- Sits on the end of a crawler's front axle and carries the steering knuckle's two kingpins.
- Datum: where the vertical kingpin line crosses the axle line; outward is positive.
- Axle end: face at -13.2 mm. Its outline is a 14.6 mm round with a 6 mm round ear 9 mm to each side, with an M2.5 screw in each ear. This outline runs back 4.4 mm from the face, to the shock's mount. A 10 mm bearing stands 1 mm proud of it.
- Universal joint, 10 mm across, turns inside, centred on the datum.
- Knuckle: its arms begin 11.8 mm above and below the axle line and swing 42 degrees each way on 4 mm bushes, held by M2.5 screws.
- Loads: 130 N up at the wheel, 28.5 mm outboard. A jammed wheel twists the joint with the axle by 8.3 N m.
- Mud and stones; 12,000 a year.

The twist decides the joint with the axle. Left to two screws 18 mm apart, 8.3 N m would push each M2.5 screw sideways with 460 N, in plastic. So a rim 3 mm deep and 2.6 mm thick fits over the axle's end with 0.05 mm of play and takes the twist. The screws hold it on, also in a landing, which bends this joint by 130 x (28.5 + 13.2) = 5,400 N mm; their hold in the plastic is to be tested.

From a 3.2 mm plate two arms reach out to the kingpin line, one above and one below the joint. They lie between 5.8 and 11.6 mm from the axle line, which clears the turning joint by 0.7 to 0.8 mm and leaves 0.2 mm to the knuckle. Each arm has a 2.1 mm pilot hole, in which the kingpin screw forms its own thread.

PA6-GF30 is stiff enough for the arms and takes such threads. The part draws along the axle; side pins make the kingpin holes.

The model, in CadQuery:

```python
"""Knuckle carrier. The origin is the datum; z points outward along the axle line, and y up along the kingpins."""

import math
import cadquery as cq

DRAFT, FINE_DRAFT = 1, 0.6
PILOT = {1.6: 1.35, 2: 1.7, 2.5: 2.1, 3: 2.55}  # holes for thread-forming screws
CLEAR = {1.6: 1.9, 2: 2.4, 2.5: 2.9, 3: 3.4}
KINGPIN_Y = 73
CARRIER_Z = (5.8, 11.6)
YOKE_D = 10
YOKE_L = 12.2
SOCKET_WALL = 2.6
SOCKET_DEPTH = 3
SOCKET_PLAY = 0.05
FLANGE_Y = KINGPIN_Y - YOKE_L - 1
FLANGE_SCREW = 9
CARRIER_T = 3.2


def polar(radius, degrees, at=(0, 0)):
    return at[0] + radius * math.cos(math.radians(degrees)), at[1] + radius * math.sin(math.radians(degrees))


def band(workplane, *circles):
    """The outline of a taut band round circles (u, v, diameter), which are listed anticlockwise."""
    ways = []
    for a, b in zip(circles, circles[1:] + circles[:1]):
        ways.append(math.degrees(math.atan2(b[1] - a[1], b[0] - a[0]) - math.acos((a[2] - b[2]) / 2 / math.dist(a[:2], b[:2]))))
    outline = workplane.moveTo(*polar(circles[0][2] / 2, ways[-1], circles[0]))
    for k, (a, b) in enumerate(zip(circles, circles[1:] + circles[:1])):
        sweep = (ways[k] - ways[k - 1]) % 360
        outline = outline.threePointArc(polar(a[2] / 2, ways[k - 1] + sweep / 2, a), polar(a[2] / 2, ways[k], a))
        outline = outline.lineTo(*polar(b[2] / 2, ways[k], b))
    return outline.close()


def flange_outline(workplane, grow=0):
    """The end of an axle, with an ear for each screw."""
    ear, middle = 6 + 2 * grow, 14.6 + 2 * grow
    return band(workplane, (FLANGE_SCREW, 0, ear), (0, 0.01, middle), (-FLANGE_SCREW, 0, ear), (0, -0.01, middle))


back, (low, top) = FLANGE_Y - KINGPIN_Y, CARRIER_Z
ears = [(way * FLANGE_SCREW, 0) for way in (1, -1)]
base = cq.Workplane("XY", origin=(0, 0, back))

# plate
corners = [
    (14.7, -3.6), (14.7, 3.6), (5, top + 0.15), (-5, top + 0.15),
    (-14.7, 3.6), (-14.7, -3.6), (-5, -top - 0.15), (5, -top - 0.15),
]
outline = (
    cq.Sketch()
    .polygon(corners + corners[:1])
    .vertices("<X or >X")
    .fillet(3)
    .reset()
    .vertices("<Y or >Y")
    .fillet(2)
    .reset()
)
plate = base.placeSketch(outline).extrude(CARRIER_T, taper=DRAFT)

# socket for the end of the axle
socket = flange_outline(base, SOCKET_WALL).extrude(-SOCKET_DEPTH).cut(
    flange_outline(base, SOCKET_PLAY).extrude(-SOCKET_DEPTH)
)

# kingpin lugs
lug = band(cq.Workplane("XZ"), (0, 0, 8), (0, back, 9.4)).extrude(-12).intersect(
    cq.Workplane("XY", origin=(0, (low + top) / 2, back))
    .rect(18, top - low + 2 * 0.14)
    .extrude(5 - back, taper=FINE_DRAFT)
)

carrier = plate.union(socket).union(lug).union(lug.mirror("XZ"))

# holes for the yoke, the flange screws and the kingpins
carrier = (
    carrier
    .cut(base.circle(10.05 / 2).extrude(1))
    .cut(base.workplane(offset=1).circle((YOKE_D + 1) / 2).extrude(CARRIER_T - 1))
    .cut(base.pushPoints(ears).circle(CLEAR[2.5] / 2).extrude(CARRIER_T))
    .cut(cq.Workplane("XZ").circle(PILOT[2.5] / 2).extrude(top + 1, both=True))
)

result = carrier
```
